If the robot's first axis runs away, this piece on the turret must hit a pin on the fixed base and stay whole. The pin is meant to bend; yours isn't.

Datum: the turret's flat underside and the axis of rotation. The pin is 25 mm in diameter, upright, at a radius of 150. Its top is 6 below the underside, and it is held 80 below. As it bends it pushes with up to 28 kN, at worst on your lower edge. Contact may come only after ±170° of travel, counted from the position opposite the pin.

You may cut into the turret's iron tail, which reaches from a radius of 100 to 178 and is 64 wide and 49 high over the underside. An M10 eyebolt stands in the tail's top at a radius of 155: its hole comes down to 29 over the underside, and its shank ends at 32. Keep outside a radius of 128 and less than 55 below the underside. The piece must be replaceable. 400 a year.

The blow is sideways, so screws through a flange would be pried. A solid bar in a pocket carries it by bearing on iron. The bar is 64 long: 30 stand in the tail and 34 hang below, which gives the pin 28 mm of contact height. The root ends 2 under the eyebolt's shank. The pocket opens into the eyebolt's hole by 1, which does no harm.

Width decides the travel. At 25 mm the bar meets the pin 9.6° before the two line up, so the stop comes at 170.4°. Radially it is 30.

With 28 kN on the lower edge, the root sees 28,000 x 34 / 2,900 = 330 MPa, where 2,900 mm³ is its section modulus with rounded corners. That calls for an alloy steel, 42CrMo4, quenched and tempered, which yields at 650 MPa or more.

It is milled from a block, half from each end. The 4.5 mm corners let an end mill cut the matching pocket, and 0.1 mm of play lets the bar slide in. The root end is chamfered by 0.5. A shallow 8.5 mm dimple in one flank takes the tip of a set screw, which only keeps the bar from dropping out. Paint protects the 34 that hang out. The root is masked and only oiled, because a coat of 0.06 a side would fill the play.

The model, in CadQuery:

```python
"""J1 stop dog, drawn upside down: z points down from the turret's underside, the origin lies 150 from the axis of rotation, and x points at that axis."""

import cadquery as cq

LEAD_IN = 0.5
WIDE_SLIP = 0.1
DOG_SIZE = (30, 25, 34)
DOG_CORNER = 4.5
DOG_ROOT, DOG_DIMPLE = 30, (8.5, 2)  # the solid dog stands in a pocket of the tail, and both take the pin's 28 kN; a set screw keeps it in
DOG_DIMPLE_AT = (-5, DOG_DIMPLE[1] - DOG_SIZE[1] / 2, -DOG_ROOT / 2)

dimple = cq.Workplane("XZ", origin=DOG_DIMPLE_AT).circle(DOG_DIMPLE[0] / 2).extrude(DOG_DIMPLE[1])

dog = (
    cq.Workplane("XY")
    .workplane(offset=-DOG_ROOT)
    .rect(DOG_SIZE[0] - WIDE_SLIP, DOG_SIZE[1] - WIDE_SLIP)
    .extrude(DOG_ROOT + DOG_SIZE[2])
    .edges("|Z")
    .fillet(DOG_CORNER)
    .faces("<Z")
    .edges()
    .chamfer(LEAD_IN)
    .cut(dimple)
)

result = dog
```
